- Rear half of a small drone's camera housing, which the user tilts by hand from level to 80° down.
- Everything is measured from the tilt axis, which runs left to right.
- Front half: its rim lies in the vertical plane through the axis, 19.6 mm wide and 14 mm high. Round barrels of 10.6 mm, centred on the axis, stick out from 8.7 to 11.6 mm on each side.
- The front half has two screw bosses, at 5.9 mm left (seen from behind) and 3.9 mm up, and diagonally opposite, for 1.4 x 4 mm tapping screws.
- A flat ribbon with a 12.5 mm wide end leaves to the rear.
- Behind the barrels, the holder's cheeks are 10.1 mm to each side; its roof is nowhere lower than 10.3 mm above the axis. The ribbon loops between roof and housing.
- Light handling loads only.
- 200,000 pieces yearly.

The ribbon needs room at every tilt, and that sets the form. A square back would swing its corners round at 9.9 mm radius and leave under 1 mm to the roof. So the back is a half drum about the tilt axis, 6.75 mm in radius, and the gap to the roof stays above 3 mm as it turns.

It is 19.6 mm wide, like the front half, which leaves 0.3 mm to each cheek. Round notches of 10.8 mm in both sides fit over the barrels, which close the ends.

Two 5 mm posts stand opposite the front half's bosses. Screw heads sink into them from behind and bear on seats 1 mm thick, which leaves 3 mm of thread for the bosses. A slot of 13.6 x 1.4 mm passes the ribbon's end.

Walls are 1.1 mm. ABS is ample for finger loads, and the piece moulds with its parting at the rim and every opening in line with the draw.

The model, in build123d:

```python
"""Camera back. Rounded about the tilt axis, with a slot for the ribbon"""

import math
from build123d import *

SKIN = 1.1  # wall
DRAFT = 0.6
PLAY = 0.1
SIDES = (1, -1)
CLEAR_D = 1.6
WELL_D = 3.0
POST_D = 5.0
SEAT = 1.0
CAMERA_BACK = (19.6, 14)
CAMERA_R = 2.2
BARREL_D = 10.6
BARREL_END = 11.6
AXLE_IN = CAMERA_BACK[0] / 2 - SKIN
CAMERA_SCREW = (5.9, 3.9)
RIBBON_SLOT = (13.6, 1.4)


def drafted(sketch, root, tip, at=None, angle=DRAFT):
    """A prism from height root to height tip that narrows toward the tip; it has the sketch's size at height at (the root if left out)."""
    neutral = Plane(origin=(0, 0, root if at is None else at), z_dir=(0, 0, math.copysign(1, tip - root)))
    prism = Solid.extrude(Pos(0, 0, root) * sketch.face(), (0, 0, tip - root))
    return prism.draft([f for f in prism.faces() if abs(f.normal_at().Z) < 0.5], neutral, angle)


def pin(d, root, tip, x=0.0, y=0.0, angle=DRAFT):
    """A round boss, or the core pin of a hole, d across at its root."""
    length = abs(tip - root)
    axis = Plane(origin=(x, y, root), x_dir=(1, 0, 0), z_dir=(0, 0, tip - root))
    return Solid.make_cone(d / 2, d / 2 - length * math.tan(math.radians(angle)), length, axis) if angle else Solid.make_cylinder(d / 2, length, axis)


def hole(d, z0, z1, x=0.0, y=0.0):
    return pin(d, z0, z1, x, y, angle=0)


def screw_well(x, y, mouth, top):
    """The recess for a screw's head, and its hole through a seat whose far face is at top."""
    way = math.copysign(1, top - mouth)
    floor = top - way * SEAT
    return [pin(WELL_D + 2 * abs(floor - mouth) * math.tan(math.radians(DRAFT)) - PLAY, mouth, floor, x, y), hole(CLEAR_D, floor, top + way * PLAY, x, y)]


def sideways(side):
    """A plane whose z runs out along the tilt axis, and whose y is up."""
    return Plane(origin=(0, 0, 0), x_dir=(0, side, 0), z_dir=(side, 0, 0))


def camera_screws():
    return [(side * CAMERA_SCREW[0], side * CAMERA_SCREW[1]) for side in SIDES]


def camera_wells():
    return [Plane.XZ * cut for x, z in camera_screws() for cut in screw_well(x, z, -CAMERA_BACK[1] / 2, 0)]


def camera_back_hull(inset=0.0):
    r = CAMERA_BACK[1] / 2 - inset
    with BuildSketch() as section:
        RectangleRounded(CAMERA_BACK[0] - 2 * inset, 2 * r, CAMERA_R - inset)
    return Plane.XZ * drafted(section.sketch, 0, -r, angle=2) & sideways(1) * hole(2 * r - 0.5, -20, 20).rotate(Axis.Z, 180)


def barrel_notch(side):
    return sideways(side) * hole(BARREL_D + 2 * PLAY, AXLE_IN - 0.4, BARREL_END)


with BuildPart() as part:
    add(camera_back_hull())
    add(camera_back_hull(SKIN).cut(*(Plane.XZ * pin(POST_D, -CAMERA_BACK[1] / 2, 0, x, z) for x, z in camera_screws())), mode=Mode.SUBTRACT)
    for side in SIDES:
        add(barrel_notch(side), mode=Mode.SUBTRACT)
    add(camera_wells(), mode=Mode.SUBTRACT)
    with BuildSketch(Plane.XZ):
        SlotOverall(*RIBBON_SLOT)
    extrude(amount=-CAMERA_BACK[1], mode=Mode.SUBTRACT)

result = part.part
```
